We need the piece that holds a rotary vacuum union in the middle of an indexing table. The table has a 175 mm centre bore. Take its top face and axis as datum.

- The table offers two M6 threads, 20 deep, at 103 mm either side of the axis.
- The union's rotor hangs in the bore with its 60 mm top face level with the table. It has four M5 threads, 13 deep, on a 44 mm circle, at 45° to the line of the M6 threads.
- Vacuum hoses may come up through the bore on either side. Stay within 52 mm of the line through the M6 threads.
- Nothing may stand more than 30 mm above the table.

The union weighs 1 kg. The table turns 90° in 0.75 s, indoors, all day. We build 40 a year.

The piece must span a 175 mm hole, carry 1 kg and leave the sides open for hoses. A flat bar does that. I mill it from 6061-T6 and anodise it.

It is 235 mm long, so each end rests on 30 mm of table beyond the bore. The 95 mm width covers the 60 mm rotor face and stays 4.5 mm inside the hose limit on each side.

The load hardly matters for the thickness; the screw heads do. At 12 mm, the M6 heads sink into 7 mm counterbores with 5 mm of metal below, and the M5 heads into 6 mm with 6 mm below. Nothing then stands above the bar. M6 x 16 screws reach 11 mm into the table, and M5 x 16 reach 10 mm into the rotor. All holes go in from the top.

CAD program (build123d, mm):

```python
"""Union bridge."""

import itertools
import math
from build123d import *

RIGHT = (1, 0, 0)
BACK = (0, 1, 0)
UP = (0, 0, 1)
DOWN = (0, 0, -1)
CUT = Mode.SUBTRACT
CLEAR = {3: 3.4, 4: 4.5, 5: 5.5, 6: 6.6, 8: 9, 10: 11, 12: 13.5}  # ISO 273, medium
COUNTERBORE = {3: 6.5, 4: 8, 5: 10, 6: 11, 8: 15, 10: 18}


def both(value):
    return (-value, value)


def span(size, middle=0):
    return (middle - size / 2, middle + size / 2)


def grid(*axes):
    """Every point made of the given x, y and z values."""
    return list(itertools.product(*([v] if isinstance(v, (int, float)) else v for v in axes)))


def ring(diameter, angles, z):
    return [(diameter / 2 * math.cos(math.radians(a)), diameter / 2 * math.sin(math.radians(a)), z) for a in angles]


BRIDGE_L = 235
BRIDGE_W = 95
BRIDGE_T = 12
BRIDGE_SCREWS = grid(both(103), 0, BRIDGE_T)
UNION_SCREWS = ring(44, range(45, 360, 90), BRIDGE_T)


def facing(point, way):
    return Location(Plane(point, z_dir=way))


def raised(sketch, axis, ends, mode=Mode.ADD):
    """Extrudes a sketch, drawn in the two other coordinates, between two values along the axis."""
    plane, way = {"x": (Plane.YZ, RIGHT), "y": (Plane.XZ, BACK), "z": (Plane.XY, UP)}[axis]
    extrude(Pos(Vector(way) * min(ends)) * (plane * sketch), max(ends) - min(ends), dir=way, mode=mode)


def slab(axis, xs, ys, zs, radius, mode=Mode.ADD):
    """A block whose edges along the axis are rounded."""
    sides = {"x": xs, "y": ys, "z": zs}
    ends = sides.pop(axis)
    us, vs = sides.values()
    with BuildSketch() as outline:
        with Locations((sum(us) / 2, sum(vs) / 2)):
            RectangleRounded(abs(us[1] - us[0]), abs(vs[1] - vs[0]), radius)
    raised(outline.sketch, axis, ends, mode)


def boss(points, way, diameter, length, mode=Mode.ADD):
    with Locations(*[facing(p, way) for p in points]):
        Cylinder(diameter / 2, length, align=(Align.CENTER, Align.CENTER, Align.MIN), mode=mode)


def holes(points, way, diameter, depth):
    boss(points, way, diameter, depth, CUT)


def counterbored(points, way, size, depth, sunk=None):
    holes(points, way, CLEAR[size], depth)
    holes(points, way, COUNTERBORE[size], sunk or size + 1)


with BuildPart() as part:
    slab("z", span(BRIDGE_L), span(BRIDGE_W), (0, BRIDGE_T), 2)
    counterbored(BRIDGE_SCREWS, DOWN, 6, BRIDGE_T)
    counterbored(UNION_SCREWS, DOWN, 5, BRIDGE_T)

result = part.part
```
